- Closes a brush holder on a DC motor. A fitter removes it with a common screwdriver to change the brush.
- Datum: the brush guide's inner shoulder, outward.
- Brush end plate: 0.6 thick, lies on the shoulder, pushed outward with 2.2 N. It must be held down.
- Brass guide: thread M16 x 1 from 2 to 8, top face at 8, 18 across.
- O-ring 18 x 1.5 on the holder's rim round that top, to be squeezed to 1.2.
- The holder's mouth round it is 21.8 across and ends at 13.2. Nothing may stand out of it.
- Plate and guide are live at up to 175 V and reach about 120 °C. The outside can be touched.
- Oil and coolant splash.
- 24,000 a year.

Live brass on one side and a hand on the other ask for an insulator that keeps its thread at 120 °C. Phenolic does; it is compression-moulded with its slot, and the thread is cut afterwards.

The foot reaches down to 0.6 and traps the end plate on its shoulder, so the contact doesn't depend on the spring. The thread starts with a 0.8 mm chamfer and engages for about 5 mm. Above it a 14.4 mm neck gives the thread its run-out.

The head's underside lies at 9.2, 1.2 mm over the guide's top, which squeezes the O-ring as asked. The head is 21 mm across, with 0.4 mm of room all round, and ends flush at 13.2. A 9 mm hollow from below keeps the walls even for curing. The slot is 14 x 1.4 mm and 2 mm deep, with 3 mm of phenolic left under it.

The model, in CadQuery:

```python
"""Brush cap. Z runs outward from the motor's axis; the brief's datum, the guide's inner shoulder, is at Z = 65."""

import cadquery as cq

CORD_GAP = 1.2
CAP_D = 21
CAP_TOP = 78.2
CAP_SLOT = (14, 1.4, 2)
GUIDE_FLOOR = 65
GUIDE_TO = 73
CAP_THREAD = 16
THREAD_RELIEF = 2
CAP_NOSE_D = 14.4
CAP_CORE_D = 9
BRUSH_PLATE_T = 0.6
CAP_FOOT, CAP_UNDER = GUIDE_FLOOR + BRUSH_PLATE_T, GUIDE_TO + CORD_GAP


def cap_thread():
    """The chamfer that starts the cap's thread."""
    return [(CAP_NOSE_D / 2, CAP_FOOT), (CAP_THREAD / 2, CAP_FOOT + (CAP_THREAD - CAP_NOSE_D) / 2)]


relief, floor = CAP_UNDER - THREAD_RELIEF, CAP_UNDER - 1
cap = (
    cq.Workplane("XZ")
    .polyline([
        (0, floor), (CAP_CORE_D / 2 - 0.2, floor), (CAP_CORE_D / 2, CAP_FOOT), *cap_thread(),
        (CAP_THREAD / 2, relief), (CAP_NOSE_D / 2, relief), (CAP_NOSE_D / 2, CAP_UNDER),
        (CAP_D / 2, CAP_UNDER), (CAP_D / 2 - 0.1, CAP_TOP), (0, CAP_TOP),
    ])
    .close()
    .revolve(360, (0, 0), (0, 1))
)
cap = cap.faces(">Z").edges().fillet(0.5)
cap = cap.edges(cq.selectors.BoxSelector((-1, -1, floor - 0.1), (1, 1, floor + 0.1))).fillet(1)

slot = (
    cq.Workplane("XY", origin=(0, 0, CAP_TOP))
    .rect(*CAP_SLOT[:2])
    .extrude(-CAP_SLOT[2], taper=2)
)

result = cap.cut(slot)
```
